Play in a lathe's two dovetail slides is taken up by a long wedge with a taper of 1 in 50, held lengthwise between two of these parts, one at each end; that makes four per lathe and 1,200 a year. Each sits in a pocket in the slide's end face, 17 mm across and 18 deep, with a drill point at its floor and an M6 thread from about 21 to 44 mm below the face, and the wedge's side lies about 4.7 mm from the pocket's axis. The wedge's end stands 6 mm below the face at one end of the slide and 18 mm at the other, moves up to 12 mm as it wears, and drags with an estimated 200 N; nothing may project from the face, where chips and coolant collect.

The screw stands beside the wedge, so only its head can hold it. A 16 mm head fits the 17 mm pocket and overlaps the wedge's end by about 3.3 mm.

One turn of the M6 thread moves the wedge 1 mm and closes the slide by 0.02 mm, which is fine enough to set by feel.

The head is 5.5 mm high. With its underside 6 mm below the face, it stays 0.5 mm inside. The shank is 24 mm long: when the head stands 12 mm off the pocket's floor, about 9 mm are still in the thread, and the head can go right down to the floor.

A 4.6 mm undercut lets the thread end cleanly before the head. It is the weakest section, since the wedge pushes off centre: 200 N x 6.4 mm / 9.6 mm³ = 133 N/mm², which the steel bears.

A slot, 1.6 mm wide and 2 deep, can be reached from the end. The part is turned from free-cutting bar, which suits 1,200 small screws a year, and blackened.

CAD program (CadQuery, mm):

```python
"""Gib screw."""

import cadquery as cq

GIB_SCREW_LONG = 24
edge = 0.5

# Shank, neck and head, with both ends chamfered
screw = (
    cq.Workplane("XZ")
    .polyline([
        (0, -GIB_SCREW_LONG),
        (6 / 2 - edge, -GIB_SCREW_LONG),
        (6 / 2, -GIB_SCREW_LONG + edge),
        (6 / 2, -1.5),
        (4.6 / 2, -1.5),
        (4.6 / 2, 0),
        (16 / 2, 0),
        (16 / 2, 5.5 - edge),
        (16 / 2 - edge, 5.5),
        (0, 5.5),
    ])
    .close()
    .revolve(360, (0, 0), (0, 1))
)

# Screwdriver slot across the head
slot = cq.Workplane("XY", origin=(0, 0, 3.5)).rect(20, 1.6).extrude(3)

result = screw.cut(slot)
```
